Design the middle member of a two-way slide that shifts a prosthetic socket over its shank.

- Datum: the flat top of the disc below, z = 0. That disc is 52 mm across and has a tongue along x, 8 mm wide and 1.5 mm high.
- Above lies a flat steel base, 57 mm across, with a like tongue along y, 8 mm wide and 1.5 mm deep, and a round 30.1 mm hole for the bolt.
- Travel is 10 mm each way on both slides. An M10 bolt, upright on the disc's axis when nothing is tilted, passes through and should end the travel. The joint tilts by up to 10°, about a point on that axis 37 mm above the datum.
- The bolt clamps the stack with 22 kN. When the joint is tilted, it also pushes the faces sideways with 3.8 kN. Friction paste (0.35) is used on both.
- Height available: 5 mm.
- Moisture is present.
- The yearly need is 200.

Both faces work as friction locks, and both must guide. A flat ring of C45 steel does this within the height: turned from bar, with one groove milled in each face, then zinc-plated. With paste, each face holds about 22 × cos 10° × 0.35 = 7.6 kN at a tilt of 10°, twice the 3.8 kN that tilt can cause.

The hole is 30.1 mm: the 10 mm bolt plus 10 mm each way, with 0.1 mm over. Its edge is the stop along x. Along y the ring stays put against the bolt, and the base's own 30.1 mm hole is the stop, so no separate pin is needed on either slide. As that hole is round, the two slides together shift the socket by 10 mm in any direction, not by 10 mm on each at once. All this is with the joint upright: at a tilt of 10° the bolt stands 37 × tan 10° = 6.5 mm off the axis at the disc's top, and under 4 mm of travel is left on that side.

The grooves are 8.1 mm wide, for 0.1 mm of play on the tongues, and 1.7 mm deep, so that the tongues never touch bottom and the flat faces take the clamp. The ring is 4 mm thick, which leaves 2.3 mm under each groove. The grooves would cross only inside the hole, so they never meet in the metal. The outside matches the disc at 52 mm, with broken edges.

CAD program (build123d, mm):

```python
"""Slide ring. The cross slide: its lower groove runs along x on the disc, its upper one guides the base above along y."""

from build123d import *

SLIDE = 10
BOLT_D = 10
EDGE = 0.5  # lead-ins and broken edges
DISC_D = 52
SLIDER_THICK = 4
TONGUE_WIDTH = 8
TONGUE_PLAY = 0.1
GROOVE_DEPTH = 1.7
SLIDE_HOLE = BOLT_D + 2 * SLIDE + 0.1  # its edge meets the bolt at full slide

with BuildPart() as ring:
    with BuildSketch():
        Circle(DISC_D / 2)
        Circle(SLIDE_HOLE / 2, mode=Mode.SUBTRACT)
    extrude(amount=SLIDER_THICK)
    chamfer(ring.edges().filter_by(GeomType.CIRCLE).group_by(SortBy.RADIUS)[-1], EDGE)
    for z, turn in ((0, 0), (SLIDER_THICK, 90)):
        with Locations(Pos(0, 0, z) * Rot(0, 0, turn)):
            Box(2 * DISC_D, TONGUE_WIDTH + TONGUE_PLAY, 2 * GROOVE_DEPTH, mode=Mode.SUBTRACT)

result = ring.part
```
